We need the rear half of a dummy satellite tank, two a year, to be covered in 1 mm cloth. Over the cloth, from the tank's axis and the joint with the front half, it is a cylinder of 164 mm radius. A domed end of 280 mm crown radius, with a 45 mm knuckle, reaches 293 mm behind the joint. A padded roll of 50 mm radius lies along one side, its centre 124 mm from the axis and swept 36° each way, ending 230 mm behind the joint. The front half is fixed to the model and has a lip 8 mm long, 2.8 mm inside the cloth's face, to which this half is bonded. It carries only itself and the cloth, should be as light as handling allows, and hangs over visitors indoors.

The dome, the roll and the hollows between them make a shape that would need its own form for moulding, which two a year don't repay. I print it in PA12 as one open cup.

The outside lies 1 mm under the given outline, so the cloth brings it to size. The wall is 1.5 mm throughout, about half a kilogram in all. The cup's inner face is then 2.5 mm under the cloth's face and slips over the lip with 0.3 mm for adhesive. That is the drawn gap: a print this wide comes out within about 0.3%, or 1 mm across, so the halves are tried together before bonding and the lip is sanded where it binds.

The front half is fixed to the model and does the carrying, so this one has no hubs, ribs or inserts. The whole joint end is open, which lets the loose powder out and gives access for bonding. The cloth hides the surface and the joint, so the print needs no filling or paint.

The model, in build123d:

```python
"""Upper pod tail."""

import math
from build123d import *

UP = 90
DOWN = 270
BULKHEADS = {"rear": (0, 404, 15, 3), "middle": (271, 375, 15, 3), "fore": (670, 337, 15, 3), "neck": (826, 293, 20, 4)}
SKIN = 1
SEAT_GAP = 0.1
NECK_T = 1.5
HANGER_S = 1232
HANGER_LEG_Y = 72
POD_WALL = 1.5
UPPER_POD = dict(former=270, centre=602, tilt=-6, core=518, way=1, tank=((164, -23, 280, 45), (164, 556, 215, 62)),
                 bolster=((50, 40, 56, 36), (50, 535, 56, 36)), lies=(124, 36, 180), near=-1, seams=((77, 200, 440),), puckers=(52, 66, 80), flaps=())
LOWER_POD = dict(former=1138, centre=307, tilt=0, core=345, way=-1, tank=((149, 875, 280, 40), (149, 1457, 280, 40)),
                 bolster=((58, 900, 64, 40), (31, 1420, 36, 22), 1240), lies=(122, 95, 0), near=1, seams=(), puckers=(118, 128, 138), flaps=(((8, 73), 30),))
BOLSTER_HEM, POD_KNEE_R = 0.5, 600
BLANKET_T = 1
SADDLE_REACH = 18
SADDLE_Z = 127
SADDLE_ANGLE = 130
POD_NOTCH = ((640, -265), (470, -334), (448, -276), (448, -200), (640, -200))
INSERT_HOLE = {5: 6.4, 6: 8}
INSERT_DEPTH = {5: 11, 6: 14}
INSERT_BOSS_D, INSERT_BOSS_L = {5: 15, 6: 18}, {5: 14, 6: 18}


def sin(a):
    return math.sin(math.radians(a))


def cos(a):
    return math.cos(math.radians(a))


def at(s, angle=0, r=0):
    return Rot(0, 0, angle) * Pos(r, 0, s)


def radial(s, angle, r, lean=0):
    """A place whose z points outward."""
    return at(s, angle, r) * Rot(0, 90 - lean, 0)


def across(size, middle=0):
    return middle - size / 2, middle + size / 2


def front_of(bulkhead):
    return BULKHEADS[bulkhead][0] + BULKHEADS[bulkhead][3]


def pod_place(pod):
    return at(pod["former"], 0, pod["centre"]) * Rot(0, pod["tilt"], 0)


def each(places, spots):
    return [place * spot for place in places for spot in spots]


YOKE_S = front_of("neck") + SKIN + NECK_T
PODS = (UPPER_POD, LOWER_POD)
POD_PLACES = [at(0, a) * pod_place(pod) for a, pod in zip((UP, DOWN), PODS)]
(BOLSTER_AT, BOLSTER_HALF, _), TANK_R = UPPER_POD["lies"], LOWER_POD["tank"][0][0]
LEG_ANGLE = 180 - math.degrees(math.asin(HANGER_LEG_Y / TANK_R))
SADDLES = [[POD_PLACES[0] * Pos(-BOLSTER_AT * cos(BOLSTER_HALF), side * BOLSTER_AT * sin(BOLSTER_HALF))
            * radial(SADDLE_Z, side * SADDLE_ANGLE, UPPER_POD["bolster"][0][0] + SEAT_GAP) for side in (-1, 1)],
           [POD_PLACES[1] * radial(HANGER_S + SADDLE_REACH - LOWER_POD["former"], side * LEG_ANGLE, TANK_R + SEAT_GAP) for side in (-1, 1)]]
CUT, KEEP = Mode.SUBTRACT, Mode.INTERSECT
STANDING = (Align.CENTER, Align.CENTER, Align.MIN)


def drawn(plane, points, grow=0):
    """A closed outline as a sketch."""
    if sum(a[0] * b[1] - a[1] * b[0] for a, b in zip(points, [*points[1:], points[0]])) < 0:
        points = points[::-1]
    with BuildSketch(plane) as sketch:
        Polygon(*points, align=None)
        if grow:
            offset(amount=grow, kind=Kind.INTERSECTION)
    return sketch.sketch


def block(xs, ys, zs, mode=Mode.ADD):
    with Locations((sum(xs) / 2, sum(ys) / 2, sum(zs) / 2)):
        Box(*(abs(b - a) for a, b in (xs, ys, zs)), mode=mode)


def pegs(places, d, z0, z1, mode=Mode.ADD):
    with Locations(*[place * Pos(0, 0, z0) for place in places]):
        Cylinder(d / 2, z1 - z0, align=STANDING, mode=mode)


def holes(places, d, depth, own=Location(), above=1):
    """Holes down the z of each place; own is where the piece stands among these places."""
    pegs([own.inverse() * place for place in places], d, -depth, above, CUT)


def insert_bosses(places, d, own):
    pegs(each([own.inverse()], places), INSERT_BOSS_D[d], -INSERT_BOSS_L[d], 0)
    holes(places, INSERT_HOLE[d], INSERT_DEPTH[d], own)


def capsule(size, wall, origin):
    """Half the section of a tank with dished ends, so far inside its skin."""
    ends, knees = size[:2], [(size[0][0] - wall, s - origin) for s in size[2:]]
    tips = [(0, s - origin - way * wall) for way, (_, s, _, _) in zip((-1, 1), ends)]
    rims = [(r - wall, z - way * (crown - wall - math.sqrt((crown - wall) ** 2 - (r - wall) ** 2))) for way, (_, z), (r, _, crown, _) in zip((-1, 1), tips, ends)]
    with BuildSketch(Plane.XZ) as half:
        with BuildLine():
            TangentArc(tips[0], rims[0], tangent=(1, 0))
            Polyline(rims[0], *knees, rims[1])
            TangentArc(tips[1], rims[1], tangent=(1, 0))
            Line(*tips)
        make_face()
        for corner, radius in zip([*rims, *knees], [ends[0][-1], ends[1][-1], POD_KNEE_R]):
            fillet(half.vertices().sort_by_distance(corner)[0], radius - wall)
    return half.sketch


def pod_body(pod, inset):
    """What lies so far inside a pod's blanket: the tank, and the bolster with its two rolled edges. The upper pod's front half is notched to clear its bracket."""
    r, half, middle = pod["lies"]
    quilt = capsule(pod["bolster"], inset + BOLSTER_HEM, pod["former"])
    with BuildPart() as roll:
        revolve(Rot(0, 0, 180) * capsule(pod["bolster"], inset, pod["former"]), Axis.Z)
    with BuildPart() as body:
        revolve(Rot(0, 0, middle + 180) * capsule(pod["tank"], inset, pod["former"]), Axis.Z)
        revolve(at(0, middle - half, r) * (quilt + mirror(quilt, Plane.YZ, Mode.PRIVATE)), Axis.Z, 2 * half)
        for side in (-1, 1):
            add(at(0, middle + side * half, r) * roll.part)
        if pod is UPPER_POD:
            extrude(pod_place(pod).inverse() * drawn(Plane.XZ, [(x, z + YOKE_S) for x, z in POD_NOTCH], inset), POD_REACH, both=True, mode=CUT)
    return body.part


POD_REACH = 400      # more than any size of a pod, from its joint


def pod_slice(pod, inset, z0, z1):
    """A length of the pod's body, measured from the joint toward the half that is fixed to the model."""
    with BuildPart() as piece:
        add(pod_body(pod, inset))
        block(across(2 * POD_REACH), across(2 * POD_REACH), (pod["way"] * z0, pod["way"] * z1), KEEP)
    return piece.part


k = 0

pod = PODS[k]
with BuildPart() as cup:
    add(pod_slice(pod, BLANKET_T, -POD_REACH, 0))
    add(pod_body(pod, BLANKET_T + POD_WALL), mode=CUT)
    if pod is LOWER_POD:
        insert_bosses(SADDLES[k], 5, POD_PLACES[k])

result = cup.part
```
